Between the two stages of our gearhead sits a carrier that takes up to 6 N m from three planets and hands it to the next sun, at up to 300 rpm. It has no bearing and must float.

Let z = 0 be its rear thrust face, against a washer of 25 mm bore and 42 mm outside. The planets are centred at z = 10, on a 13.5 mm radius. They are 17.4 mm across and 11 mm long with washers and float, on 5 × 18 mm ground pins. The driving pinion, 12 mm across, comes in from behind and ends at z = 15.2.

The sun points forward from a shoulder at z = 20. It has 24 teeth of module 0.6, cut right through, and a stub 4 mm long with the teeth's tips ground to 14.725 mm. The next carrier begins at z = 22.5, and the ring gear around has a bore of 42.1 mm. It runs in grease; 1,000 a year.

The sun's own teeth run through its stub, so I use them as a spline. The front cheek gets a broached hole that fits between them, 0.025 mm tight on the tips. With 6 N m at about 7 mm radius, 24 flanks of 0.6 × 4 mm see only 15 MPa, so no key or weld is needed.

The body is turned in one piece from 42CrMo4 bar, tempered beforehand to 30 HRC. At 41 mm across it has 0.55 mm to the ring on each side, so it can find its centre among the planets. Three windows, 21 × 11 mm, admit the planets from the side. The 15.5 mm bore clears the pinion and stops at z = 16, where the spline begins.

The pin holes are ground, 0.02 mm tight and 18.3 mm deep. The pins therefore stop at a shoulder, 0.3 mm below the thrust face, and cannot scrape the washer. A 3 mm hole in front lets them be driven out.

The part in build123d (millimetres):

```python
"""First carrier."""

import math
from build123d import *

EDGE = 0.3                      # broken edges
LEAD_IN = 0.5
PIN_GRIP = 0.02
MODULE, PRESSURE_ANGLE = 0.6, 20
THINNING = 0.02                     # of each tooth: 12 minutes of backlash at the output
RING_TEETH = 72
INPUT_SUN, OUTPUT_SUN, PLANETS = 18, 24, 3
INPUT_PLANET = (RING_TEETH - INPUT_SUN) // 2
INPUT_ORBIT = MODULE * (INPUT_SUN + INPUT_PLANET) / 2
PIN_D = 5
INPUT_PIN_L = 18
PIN_SUNK = 0.3
KNOCK_OUT_D = 3                                     # through that shoulder
CARRIER_D, WINDOW_R = 41, 3
FIRST_L = 20
FIRST_CHEEK = 4.5
FIRST_WINDOW, FIRST_BORE = (21, 11), 15.5
SPLINE_BORE, SPLINE_D, SPLINE_L = 13.5, 14.7, 4     # the second sun's own teeth, shortened
WAIST_D = CARRIER_D - 2 * LEAD_IN                   # between the cheeks; its flanks lead the planets in


def polar(r, degrees):
    return r * math.cos(math.radians(degrees)), r * math.sin(math.radians(degrees))


def stepped(z, *steps, bore=False):
    """Points (diameter, z) of a shaft or bore that starts at z. A step is (diameter, end) or (diameter, end, chamfer);
    the chamfer breaks the corners of that step which stand out."""
    points, way = [], 1 if bore else -1
    for k, (d, end, *edge) in enumerate(steps):
        edge = edge[0] if edge else EDGE
        before, after = (not 0 <= n < len(steps) or way * (steps[n][0] - d) > 2 * edge for n in (k - 1, k + 1))
        points += [(d + 2 * way * edge, z), (d, z + edge)] if before and edge else [(d, z)]
        points += [(d, end - edge), (d + 2 * way * edge, end)] if after and edge else [(d, end)]
        z = end
    return points


def half_section(outside, inside=None):
    """The face that is revolved, between two profiles that both run toward +z."""
    inside = inside or [(0, outside[0][1]), (0, outside[-1][1])]
    with BuildSketch(Plane.XZ) as section:
        with BuildLine():
            Polyline([(d / 2, z) for d, z in outside + inside[::-1]], close=True)
        make_face()
    return section.sketch


def gap_half_angle(teeth, r, internal=False):
    """Half the angle of the gap between two involute teeth, at radius r."""
    pitch_r, involute = MODULE * teeth / 2, lambda a: math.tan(a) - a
    base_r = pitch_r * math.cos(math.radians(PRESSURE_ANGLE))
    opening = involute(math.acos(min(base_r / r, 1))) - involute(math.radians(PRESSURE_ANGLE))
    return math.degrees((math.pi * MODULE / 2 + THINNING) / (2 * pitch_r) + (-opening if internal else opening))


def tooth_gaps(teeth, z, first=None, internal=False):
    """All gaps of a gear. The first lies at that angle; if none is given, a tooth points along X."""
    pitch_r = MODULE * teeth / 2
    root, tip = (pitch_r + way * MODULE * (-1 if internal else 1) for way in (-1.25, 1.15))
    start = root if internal else max(root, pitch_r * math.cos(math.radians(PRESSURE_ANGLE)))
    with BuildSketch() as gap:
        with BuildLine():
            for side in (1, -1):
                at = lambda r: polar(r, side * gap_half_angle(teeth, r, internal))
                ThreePointArc(at(start), at((2 * start + tip) / 3), at(tip))
                if start != root:
                    Line(at(root), at(start))
            for r in (root, tip):
                Line(*(polar(r, side * gap_half_angle(teeth, r, internal)) for side in (1, -1)))
        make_face()
    with BuildSketch(Plane.XY.offset(z)) as gaps:
        with PolarLocations(0, teeth, 180 / teeth if first is None else first):
            add(gap.sketch)
    return gaps.sketch


PLANET_ANGLES = [k * 360 / PLANETS for k in range(PLANETS)]


def carrier_windows(window, cheek):
    """The three windows that the planets slide into, each sketched at the axis and facing outward."""
    with BuildSketch(*(Plane((0, 0, cheek + window[1] / 2), (*polar(1, a + 90), 0), (*polar(1, a), 0)) for a in PLANET_ANGLES)) as windows:
        RectangleRounded(*window, WINDOW_R)
    return windows.sketch


def pin_places(orbit):
    return [polar(orbit, a) for a in PLANET_ANGLES]


def waist(cheek, window):
    """The profile of the shallow groove round a carrier."""
    z0, z1 = cheek, cheek + window[1]
    return [(CARRIER_D, z0 - LEAD_IN), (WAIST_D, z0), (WAIST_D, z1), (CARRIER_D, z1 + LEAD_IN)]


FIRST_WAIST = waist(FIRST_CHEEK, FIRST_WINDOW)
PIN_HOLE = PIN_D - PIN_GRIP
FIRST_OUTSIDE = stepped(0, (CARRIER_D, FIRST_L))
FIRST_INSIDE = [(FIRST_BORE + 2 * EDGE, 0), (FIRST_BORE, EDGE), (FIRST_BORE, FIRST_L - SPLINE_L), (SPLINE_BORE, FIRST_L - SPLINE_L),
                (SPLINE_BORE, FIRST_L - EDGE), (SPLINE_BORE + 2 * EDGE, FIRST_L)]

with BuildPart() as carrier:
    revolve(half_section([*FIRST_OUTSIDE[:2], *FIRST_WAIST, *FIRST_OUTSIDE[2:]], FIRST_INSIDE), Axis.Z)
    extrude(carrier_windows(FIRST_WINDOW, FIRST_CHEEK), CARRIER_D, mode=Mode.SUBTRACT)
    with Locations(Plane.YX), Locations(*((y, x) for x, y in pin_places(INPUT_ORBIT))):
        CounterBoreHole(KNOCK_OUT_D / 2, PIN_HOLE / 2, PIN_SUNK + INPUT_PIN_L, FIRST_L)
    with BuildSketch():
        Circle(SPLINE_D / 2)
        add(tooth_gaps(OUTPUT_SUN, 0, 0), mode=Mode.SUBTRACT)
    extrude(amount=FIRST_L, mode=Mode.SUBTRACT)

result = carrier.part
```
